In the latch of a band clamp, a bolt with a round cross head pulls on a loop at the band's end, and this piece sits between them as the pivot. The loop is 12.4 mm inside and 21 mm wide, with an 8.5 mm slot in its middle that leaves a strap at each side. The cross head is 9.5 mm in diameter and 16 mm long. The shank leaves it at a right angle, 6.5 mm thick up to 6 mm from the head's axis and 6 mm beyond. The pull is 4.3 kN, the piece turns in the loop as the clamp closes, and the head must be held captive once it is in. It sees damp and oil mist; 20,000 a year.

A bearing shell is wanted that can be put round a T-shaped bolt. A tube with a closed wall could not pass the cross head and shank together, so I curl the shell from 1.2 mm annealed 304 strip: pierced flat, bent to a U, then closed over the head.

The outside is 12 mm, for 0.4 mm of play in the loop, and the bore is 9.6 mm, so the head beds closely. It is 21 mm long, so both straps bear on it over their whole width. The back stays open by 86 degrees. That leaves a mouth of 2 × 4.8 × sin 43° = 6.5 mm, too narrow for the 9.5 mm head to leave.

The shank's hole is pierced at 8.4 mm, because curling narrows it to 6.7 mm at the bore; the 6.5 mm foot still passes.

The part in FreeCAD (millimetres):

```python
"""Sleeve."""

from math import cos, radians, sin, tan

import FreeCAD as App
import Part
from FreeCAD import Vector

BAND_W = 21
PIVOT_D = 12  # the sleeve's outside
PIVOT_HOLE = 8.4  # for the bolt, as pierced in the flat
SLEEVE_T = 1.2
SLEEVE_OPEN = 86  # degrees, once it is closed over the cross head


def polar(radius, angle):
    return radius * sin(radians(angle)), radius * cos(radians(angle))


SLEEVE_BORE = PIVOT_D - 2 * SLEEVE_T


def curled_hole(d, mid_r):
    """A round hole that is pierced flat, and flares outward when the strip is curled about z; it faces +x."""
    rim = [polar(d / 2, angle) for angle in range(0, 360, 30)]
    sections = []
    for x in (mid_r / 2, mid_r + 1):
        curve = Part.BSplineCurve()
        curve.interpolate(
            Points=[Vector(x, x * tan(px / mid_r), py) for px, py in rim],
            PeriodicFlag=True,
        )
        sections.append(Part.Wire([curve.toShape()]))
    return Part.makeLoft(sections, True)


hole = curled_hole(PIVOT_HOLE, (PIVOT_D - SLEEVE_T) / 2)
lip_1, lip_2 = 270 - SLEEVE_OPEN / 2, 270 + SLEEVE_OPEN / 2

z = -BAND_W / 2
outer_1 = Vector(*polar(PIVOT_D / 2, lip_1), z)
outer_2 = Vector(*polar(PIVOT_D / 2, lip_2), z)
inner_1 = Vector(*polar(SLEEVE_BORE / 2, lip_1), z)
inner_2 = Vector(*polar(SLEEVE_BORE / 2, lip_2), z)
profile = Part.Wire([
    Part.Arc(outer_1, Vector(PIVOT_D / 2, 0, z), outer_2).toShape(),
    Part.LineSegment(outer_2, inner_2).toShape(),
    Part.Arc(inner_2, Vector(SLEEVE_BORE / 2, 0, z), inner_1).toShape(),
    Part.LineSegment(inner_1, outer_1).toShape(),
])
sleeve = Part.Face(profile).extrude(Vector(0, 0, BAND_W)).cut(hole)

result = sleeve
Part.show(result)
```
